A hand-turned lead screw runs in two supports, each 52 mm wide with a through bore of 31.98 mm. Each support holds two 15 x 32 x 9 mm ball bearings, pressed in flush with its ends, and something must keep their outer rings apart. In one support a lock nut draws the two inner rings together, and hard cranking can add 2 kN along the axis. The inner rings measure up to 20.5 mm across, and the outer rings' faces begin at 27.5 mm at the most. An M6 set screw enters the bore from the side at mid-width and should hold the part in place. Two supports a station make 24 pieces a year.

Between the bearings lie 52 - 2 x 9 = 34 mm, and that is the length of this turned sleeve. Its 31.8 mm outside slides into the bore with 0.18 mm of play, since the bearings do the centring.

The bore is 26 mm. It clears the inner rings by almost 3 mm all round, yet the end faces still back the outer rings from 27.5 mm up to their chamfer. With a 1 mm chamfer, 2 kN gives about 18 MPa there.

A groove in the middle, 6 mm wide and 30 mm in diameter, receives the set screw. It fixes the sleeve along the axis, and any burr that the screw raises stays below the outside, so the sleeve can be pushed out again. The groove leaves a 2 mm wall, or 176 mm², and 11 MPa.

C45 bar is turned, bored and parted off in one chucking, then blackened.

The model, in build123d:

```python
"""Bearing spacer."""

from build123d import *

SUPPORT_W = 52
LEAD_BEARING, SPACER_BORE, SPACER_WAIST_D = (15, 32, 9), 26, 30  # a 7002 pair on the left, two 6002 under the handwheel


def half_section(*points):
    """The outline of a turned piece from corners (diameter, z) or (diameter, z, chamfer)."""
    flat, outline = [Vector(p[0] / 2, p[1]) for p in points], []
    for k, (p, here) in enumerate(zip(points, flat)):
        outline += [here + (other - here).normalized() * p[2] for other in (flat[k - 1], flat[(k + 1) % len(flat)])] if len(p) > 2 else [here]
    with BuildSketch(Plane.XZ) as section:
        Polygon(*outline, align=None)
    return section.sketch


d, end = LEAD_BEARING[1] - 0.2, SUPPORT_W / 2 - LEAD_BEARING[2]
with BuildPart() as spacer:
    revolve(half_section((SPACER_BORE, -end), (d, -end, 0.5), (d, -3), (SPACER_WAIST_D, -3), (SPACER_WAIST_D, 3), (d, 3), (d, end, 0.5), (SPACER_BORE, end)), Axis.Z)

result = spacer.part
```
